- Closes the back of a drone's parachute bay and keeps the packed canopy under its opening.
- Bay: two upright walls, 1.5 mm thick, inner faces 104 mm apart, 54 mm from floor to top edge. The walls can be slotted to suit this part.
- Line: its foot stands on the floor 2 mm behind the pack, and it slopes 14° aft going up, toward the rear edge of the opening.
- Pack: 98 mm wide, 53 mm high, 0.2 kg, soft fabric.
- Load: the catapult launch at 10 g presses the pack back with 20 N.
- The canopy is pulled out upward past this face, so nothing may catch it.
- Fitted from above before the walls close in from the sides.

Fabric must slide up this face, so it is a plain sheet without windows, screws or ribs. I cut it by laser from 1.5 mm plywood, the same stock as the walls.

It spans the full 104 mm and is 54 mm high along its slope. Because it leans, its top ends about 52 mm above the floor, just below the walls' edge.

Spread over the width, 20 N bends it by 20 × 104 / 8 = 260 N mm. The section modulus is 54 × 1.5² / 6 = 20 mm³, so the stress is 13 MPa, and a thicker sheet would only add mass.

One tab on each side, 20 mm high and at mid-height, passes through the wall and ends flush outside. The tabs fix both place and slope, so the bay needs no jig when it is glued.

CAD program (build123d, mm):

```python
"""Rear bulkhead, drawn lying flat: x runs across the bay, y up the slope from the foot."""

from build123d import *

BAY_W = 104
BAY_T = 1.5
TAB_W = 20
BULKHEADS = {"front": (685.5, 0, 46), "rear": (839, 14, 54)}  # of the parachute bay: foot, lean aft, height
CUT = Mode.SUBTRACT


def patch(x0, x1, y0, y1, mode=CUT):
    with Locations(((x0 + x1) / 2, (y0 + y1) / 2)):
        Rectangle(abs(x1 - x0), abs(y1 - y0), mode=mode)


def plate(sketch, thickness):
    """A flat piece, its middle plane at z = 0, so that it serves on either side."""
    with BuildPart() as part:
        extrude(sketch, thickness / 2, both=True)
    return part.part


end = "rear"

high = BULKHEADS[end][2]
with BuildSketch() as wall:
    patch(-BAY_W / 2, BAY_W / 2, 0, high, Mode.ADD)
    patch(-BAY_W / 2 - BAY_T, BAY_W / 2 + BAY_T, (high - TAB_W) / 2, (high + TAB_W) / 2, Mode.ADD)

result = plate(wall.sketch, BAY_T)
```
